A belt roller runs on a fixed, upright 20 mm axle. An M6 screw pulls the axle down and clamps the lower bearing's inner ring toward an aluminium plate, with about 9 kN. We need the piece that goes between ring and plate, so that the roller spins free.

The bearing is a 6204: its inner ring is 28.6 mm outside, and everything beyond that turns. The roller's end stands 1 mm lower than the bearing's face. The hole in the plate is 21 mm wide at its mouth. Up to 2.5 mm of height is available. The piece must not be crushed, nor dent the plate. 800 a year, indoors.

A plain ring does it. At 2 mm thick it holds the roller's end 1 mm clear of the plate. Its 26 mm outside diameter stays within the inner ring, so it can't rub on the seal or the turning outer ring.

The bore is 20.1 mm, an easy slip over the axle. Edges are broken by 0.3 mm, which leaves a contact ring on the plate from 21 to 25.4 mm, or 160 mm². Under 9 kN that is 56 MPa, which the aluminium bears without denting.

It is turned from free-cutting steel tube and parted off. Blackening protects it and hardly alters its thickness, which sets the roller's height.

The part in CadQuery (millimetres):

```python
"""Axle washer."""

import cadquery as cq

EDGE = 0.3
BOOM_H = 94.0
BELT_Z = BOOM_H / 2
DRUM_W = 52.0
DRUM_Z = BELT_Z - DRUM_W / 2
HOUSING_Z = 20.0
SLIP = 0.1
ROLLER_INSET = 1.0
ROLLER_Z = DRUM_Z + ROLLER_INSET
AXLE_D = 20.0
SPACER_D = 26.0
WASHER_T = ROLLER_Z - HOUSING_Z

result = (
    cq.Workplane("XY")
    .circle(SPACER_D / 2)
    .circle((AXLE_D + SLIP) / 2)
    .extrude(WASHER_T)
    .faces("<Z or >Z")
    .edges()
    .chamfer(EDGE)
)
```
